- Carries a suspension rocker, which swings 4° each way, on one side of a serving robot.
- Datum: the outer face of a fixed aluminium pier, on the pivot's axis.
- Inward: a bore 16 H7, 16 mm deep, whose 4 mm floor has a 9 mm hole reached from behind.
- Outward: the rocker, with two PTFE-lined bushes for a 16 mm shaft. Over their 24 mm flanges it measures 32 mm, and up to 0.5 mm more with tolerances. It must never bind.
- A plastic wall stands 37 mm outward from the face.
- Worst jolt: 530 N up at 69 mm outward and 340 N up at 19 mm inward of the face.
- Splashed by floor water; no greasing.
- Needed: 4,800 a year.

Lined bushes without grease want a smooth shaft that will not rust, so I turn the pin from 303 stainless and grind the shank to 15.98 mm.

The jolt bends it at the pier's face: 530 × 69 − 340 × 19 = 30 N m. The thread's core hole still runs through that section and leaves 389 mm³, so the stress is 77 MPa, which 303 carries easily.

An M8 screw from behind draws the pin in until its tip meets the bore's floor. The screw therefore clamps pin to pier and can't squeeze the rocker. From face to head I leave 32.6 mm, so even the thickest rocker keeps 0.1 mm of float. With the 16 mm in the bore, the shank is 48.6 mm long. A short shank or a deep bore would eat up that 0.1 mm, so the drawings must hold the shank's length to +0.1/0 mm and the bore's depth to 0/−0.1 mm.

The head matches the 24 mm flange but is only 2.5 mm thick, and ends about 2 mm short of the plastic wall. The thread is 15 mm deep; a 16 mm screw uses 12.

A plain round pin could spin with the screw, as nothing would hold it. So its head has a hex socket, 8 mm across flats and 5 mm deep, for a key. The 2 mm to the plastic wall leave no room for that key: the screw is tightened before the wall goes in, and undone only once it is out again.

CAD program (CadQuery, mm):

```python
"""Pivot pin. A screw draws it against the floor of its bore, which leaves the rocker its end float.

Its tip is z = 0, 16 mm inward of the pier's outer face; z runs outward.
"""

import math

import cadquery as cq

PITCH = {3: 0.5, 4: 0.7, 5: 0.8, 6: 1, 8: 1.25}  # ISO 261 coarse
LEAD_IN = 0.5
SLIP = 0.02
BLOCK_W = 30
PIN_D, PIN_HEAD, PIN_SEAT, PIN_THREAD, PIN_FLOAT = 16, 2.5, 16, 15, 0.3  # the float, on each side, takes up the tolerances of bar and flanges
BUSH_FLANGE = 24
BUSH_COLLAR = 1
PIN_KEY, PIN_SOCKET = 8, 5  # hex socket in the head: across flats, depth
PIN_L = PIN_SEAT + BLOCK_W + 2 * (BUSH_COLLAR + PIN_FLOAT)


def turned(points):
    """A solid of revolution about z, from its outline as (diameter, z)."""
    outline = [(diameter / 2, z) for diameter, z in points]
    return cq.Workplane("XZ").polyline(outline).close().revolve(360, (0, 0), (0, 1))


def tapped_hole(size, depth):
    """A blind tapped hole along +z from the origin, drilled 2.5 pitches deeper."""
    core, bottom = size - PITCH[size], depth + 2.5 * PITCH[size]
    return turned([(0, 0), (size, 0), (size, depth), (core, depth), (core, bottom), (0, bottom + 0.3 * core)])


def pin_shank():
    """From the tip to the head's rim."""
    shank = PIN_D - SLIP
    return [(shank - 2 * LEAD_IN, 0), (shank, LEAD_IN), (shank, PIN_L), (BUSH_FLANGE, PIN_L), (BUSH_FLANGE, PIN_L + PIN_HEAD)]


socket = (  # a key holds the pin while its screw is turned
    cq.Workplane("XY")
    .workplane(offset=PIN_L + PIN_HEAD)
    .polygon(6, PIN_KEY / math.cos(math.pi / 6))
    .extrude(-PIN_SOCKET)
)

result = (
    turned([(0, 0), *pin_shank(), (0, PIN_L + PIN_HEAD)])
    .cut(tapped_hole(8, PIN_THREAD))
    .cut(socket)
)
```
